Slot-type light sensors along a linear axis have to notice its carriage; something on the carriage must break their beams.

Heights are from the axis's base, distances outward from its centreline, in mm.
- Carriage: upright face 52 out, from height 53 to 70, with M3 threads at 61.5, 12 either side of its middle
- Sensors: slot from 55 to 60 out, open at the top (49.6), floor at 40.4
- Limit sensors stand 9 beyond the carriage's middle at either end of the stroke, and must trip 1 past it
- Speed 500 mm/s; no load but its own weight
- No contact with a sensor, and no rust or flaking in the slot
- Two per robot, 1,000 a year

The beams are 9 mm past the carriage's middle and must be cut after 1 mm of overrun, so the blade's half width is 8 mm. That makes it 16 mm wide.

The blade has to stand in the middle of a 5 mm slot, 5.2 mm further out than the face it is screwed to. I use a strip of 304 stainless, 0.61 mm thick, with a step in it; it leaves 2.2 mm on each side of the blade. The step is too short for an ordinary press brake, so after laser cutting it is formed in one stroke with a small tool.

The tip ends at height 42, which is 1.6 mm above the slot's floor and 7.6 mm inside the fork. The step passes 2 mm over the sensor. At the top the strip widens to a 33 x 9 mm tab for the two screws. Bare stainless needs no coating that could flake.

CAD program (build123d, mm):

```python
"""Flag. x = 0 lies on the carriage's ear."""

from build123d import *

UP = (0, 0, 1)
RIGHT = (1, 0, 0)
SIDES = (-1, 1)
UNDER_PLANE = (Align.CENTER, Align.CENTER, Align.MAX)
CLEAR = {3: 3.4, 4: 4.5, 5: 5.5}
BODY_HALF = 51
EAR_OUT = 52
FLAG_HOLE_Y, FLAG_HOLE_Z = 12, 61.5
FORK = (4, 9)
FLAG_T, FLAG_R, FLAG_TOP, FLAG_STEP_Z, FLAG_TIP_Z = 0.61, 0.65, 66, 52.2, 42
FLAG_W, FLAG_TAB_W, FLAG_TAB_H = 16, 33, 9
FLAG_OUT = BODY_HALF + sum(FORK) / 2 - FLAG_T / 2 - EAR_OUT
CORNER_R = 2


def facing(point, out=UP):
    """A place on a face; its z points out of the metal."""
    return Plane(point, z_dir=out).location


def mouths(points, out=UP):
    return Locations(*[facing(p, out) for p in points])


def hole(d, depth):
    Cylinder(d / 2, depth, align=UNDER_PLANE, mode=Mode.SUBTRACT)


def rounded_box(middle, length, width, radius):
    with BuildSketch() as outline:
        with Locations(middle):
            RectangleRounded(length, width, radius)
    return outline.sketch


def bent_section(corners, thick, radius):
    """Sheet along a line of right-angled corners, which is the middle of its thickness."""
    with BuildSketch() as section:
        with BuildLine():
            FilletPolyline(*corners, radius=radius + thick / 2)
        trace(line_width=thick)
    return section.sketch


FLAG_LINE = [(FLAG_T / 2, FLAG_TOP), (FLAG_T / 2, FLAG_STEP_Z - FLAG_T / 2), (FLAG_OUT + FLAG_T / 2, FLAG_STEP_Z - FLAG_T / 2), (FLAG_OUT + FLAG_T / 2, FLAG_TIP_Z)]
FLAG_HOLES = [(FLAG_T, side * FLAG_HOLE_Y, FLAG_HOLE_Z) for side in SIDES]

with BuildPart() as flag:
    extrude(Plane.XZ * bent_section(FLAG_LINE, FLAG_T, FLAG_R), FLAG_W / 2, both=True)
    extrude(Plane.YZ * rounded_box((0, FLAG_TOP - FLAG_TAB_H / 2), FLAG_TAB_W, FLAG_TAB_H, CORNER_R), FLAG_T, dir=RIGHT)
    with mouths(FLAG_HOLES, RIGHT):
        hole(CLEAR[3], FLAG_T)

result = flag.part
```
